Hose adapters are tightened to 30 N m on a brass fitting, brazed to a soft copper tube that would twist. Something on the rear panel has to take that torque, and also 200 N of side pull at the fitting's end, 25 mm out.

The fitting is a hexagon, 28 across flats with flats level, and passes through the 1.5 mm sheet panel. The tube's bends decide where it ends up, by a fraction of a millimetre sideways and about a millimetre in and out. Your part must hold it there without pulling it.

From the fitting's axis there is room on the panel for 23 towards the case's middle, 40 outwards, 20 up and 22 down. Stay within 10 of the panel's face, so that a spanner still reaches the hexagon. The panel can be given M4 nuts where you want them. There are two ports, left and right, so 1,600 pieces a year, ideally all the same. A fitter works from above.

The fitting must be keyed against turning yet free to settle, so I use a slit clamp that is tightened last. It is milled from 6061, 52 x 38 and 7.5 thick.

The hexagon is 28.1 across flats. A cutter can't make its sharp corners, so 3 mm reliefs are drilled there. A 3 mm slit runs outwards from one corner, and an M4 screw from above, 25 from the axis, pulls the jaws together.

Three M4 button-head screws hold the collar to the panel, in 4.5 mm holes that let it shift. The fourth corner has none: the lower jaw must stay free to close. The three sit 15, 22 and 25 from their common centre, so 30 N m puts up to about 560 N of shear on the outermost.

The shape is symmetric through its thickness. Turned over, it fits the other port with the slit still outwards and the screw still on top.

The screw heads set the thickness and the shape of the top edge. M4 socket heads are 4 high: on a collar 8 thick they would end 12 from the panel, 2 too far, and even button heads, 2.2 high, would end at 10.2. On 7.5 the button heads end at 9.7. The pinch screw keeps a socket head, which would end 22 above the axis if it sat on the top edge, again 2 too far. So it has a seat milled 2 deep into that edge, from 21 outwards of the axis to the collar's end, and its head ends at 20.

CAD program (FreeCAD, mm):

```python
"""Port collar. Keys the fitting's hexagon to the rear panel, and pinches it wherever the tube has put it.

The origin is on the fitting's axis, halfway through the collar's thickness; x runs outwards and y up.
"""

import math

import FreeCAD as App
import Part
from FreeCAD import Vector

CLEAR = {2.5: 2.9, 3: 3.4, 4: 4.5, 5: 5.5}
FITTING_AF = 28
COLLAR, COLLAR_MIDDLE, COLLAR_HOLES = (52, 38, 7.5), (4, -1), [(-17.5, -15), (-17.5, 13), (17.5, 13)]
COLLAR_AF, COLLAR_RELIEF, COLLAR_RELIEF_R, SLIT, PINCH_X = FITTING_AF + 0.1, 3, 15, 3, 25
PINCH_SEAT_X, PINCH_SEAT_DEPTH = 21, 2  # the seat runs from this x to the collar's end
TAPPED = {3: (5.5, 6.4), 4: (10, 12.5)}  # blind holes: depth of thread and of drill
PITCH = {3: 0.5, 4: 0.7}


def tapped(size, mouths, inward):
    """Blind threads, with the tap drill's hole beyond them."""
    return [
        Part.makeCylinder(d / 2, depth, Vector(*mouth), Vector(*inward))
        for mouth in mouths
        for d, depth in zip((size, size - PITCH[size]), TAPPED[size])
    ]


def polar(radius, degrees, z):
    angle = math.radians(degrees)
    return Vector(radius * math.cos(angle), radius * math.sin(angle), z)


COLLAR_TOP, PINCH_TAP = COLLAR_MIDDLE[1] + COLLAR[1] / 2, (4, [(PINCH_X, -SLIT / 2, 0)], (0, -1, 0))

length, width, thickness = COLLAR
bottom = -thickness / 2

collar = Part.makeBox(
    length, width, thickness,
    Vector(COLLAR_MIDDLE[0] - length / 2, COLLAR_MIDDLE[1] - width / 2, bottom),
)

corner_radius = COLLAR_AF / 2 / math.cos(math.pi / 6)
hexagon = Part.makePolygon([polar(corner_radius, 60 * i, bottom) for i in range(6)] + [polar(corner_radius, 0, bottom)])
collar = collar.cut(Part.Face(hexagon).extrude(Vector(0, 0, thickness)))

# The slit takes the place of the relief in the corner on +x
for i in range(1, 6):
    collar = collar.cut(Part.makeCylinder(COLLAR_RELIEF / 2, thickness, polar(COLLAR_RELIEF_R, 60 * i, bottom)))
collar = collar.cut(Part.makeBox(length, SLIT, thickness, Vector(0, -SLIT / 2, bottom)))

# For M4 button heads, which end 9.7 from the panel
for x, y in COLLAR_HOLES:
    collar = collar.cut(Part.makeCylinder(CLEAR[4] / 2, thickness, Vector(x, y, bottom)))

collar = collar.cut(Part.makeCylinder(CLEAR[4] / 2, COLLAR_TOP, Vector(PINCH_X, 0, 0), Vector(0, 1, 0)))
# The seat lets the pinch screw's head end 20 above the axis
collar = collar.cut(Part.makeBox(
    length, PINCH_SEAT_DEPTH, thickness,
    Vector(PINCH_SEAT_X, COLLAR_TOP - PINCH_SEAT_DEPTH, bottom),
))
for hole in tapped(*PINCH_TAP):
    collar = collar.cut(hole)

result = collar.removeSplitter()
Part.show(result)
```
